Design one of the two supports on which the leaning post of a putting machine pivots. It stands on a 12 mm steel base plate and holds a 20 mm pin, 48 mm above the plate. A bronze bush of 14 mm outside diameter and 8 mm length, for the trunnion of the tilt drive, sits at the same height, 101.25 mm ahead of the pin. The post's bush ends 52 mm from the machine's centreline, and the support must stay outside that. The plate offers four M10 threads 90 mm from the centreline, at 120, 74 and 26 mm ahead of the pin and 20 mm behind it; other equipment begins 120 mm out. At worst the pin pulls up with 2 kN while the trunnion presses down with 1.5 kN. The yearly need is 50, for indoor use.

Two bores at one height above a bolted foot describe a piece of angle iron, so it is sawn from stock, 180 mm long, in S235. Nothing needs welding or milling.

The upright leg is 80 mm high and 8 mm thick, which matches the trunnion bush's length. Its inner face stands 52.2 mm from the centreline and leaves 0.2 mm beside the post's bush. The 60 mm foot points outward, where a wrench reaches the bolts.

The pin lies between the two rear bolts. Its 2 kN bends the foot over about 30 mm: 60,000 N mm on a strip 80 mm long and 8 mm thick is 70 MPa, well below the steel's 235.

Both bores are reamed in one set-up, as their distance sets the tilt drive's geometry. The bolt holes are 11 mm, so pin and trunnions can line the support up before it is tightened.

The model, in CadQuery:

```python
"""Far pivot angle. x runs backward, with the pin at x = 306; y = 0 is the inner face, 52.2 from the machine's centreline, and z = 0 the base plate's top."""

import math
import cadquery as cq

CLEAR = {3: 3.4, 4: 4.5, 5: 5.5, 6: 6.6, 8: 9, 10: 11}
LEAD_IN = 0.5

DECK_TOP = 30
PLATE_THICK = 12
PLATE_TOP = DECK_TOP + PLATE_THICK
PIN_X = 306
PIN_Z = 90
PIN_D = 20
ANGLE_HIGH, ANGLE_FOOT, ANGLE_WALL, ANGLE_X, ANGLE_Y = 80, 60, 8, (166, 346), 52.2
ANGLE_BOLT_X, ANGLE_BOLT_Y = (186, 232, 280, 326), 90
TRUNNION_BUSH = (12, 14, 8)
TILT = 9
TILT_U = -100
BRIDGE_X = PIN_X + TILT_U / math.cos(math.radians(TILT))

high = PIN_Z - PLATE_TOP

angle = (
    cq.Workplane("YZ", origin=(ANGLE_X[0], 0, 0))
    .polyline([
        (0, 0),
        (ANGLE_FOOT, 0),
        (ANGLE_FOOT, ANGLE_WALL),
        (ANGLE_WALL, ANGLE_WALL),
        (ANGLE_WALL, ANGLE_HIGH),
        (0, ANGLE_HIGH),
    ])
    .close()
    .extrude(ANGLE_X[1] - ANGLE_X[0])
)

for x, d in ((PIN_X, PIN_D), (BRIDGE_X, TRUNNION_BUSH[1])):
    angle = (
        angle.copyWorkplane(cq.Workplane("ZX", origin=(0, ANGLE_WALL, 0)))
        .pushPoints([(high, x)])
        .cskHole(d, d + 2 * LEAD_IN, 90)
    )

angle = (
    angle.copyWorkplane(cq.Workplane("XY", origin=(0, 0, ANGLE_WALL)))
    .pushPoints([(x, ANGLE_BOLT_Y - ANGLE_Y) for x in ANGLE_BOLT_X])
    .hole(CLEAR[10], ANGLE_WALL)
)

result = angle
```
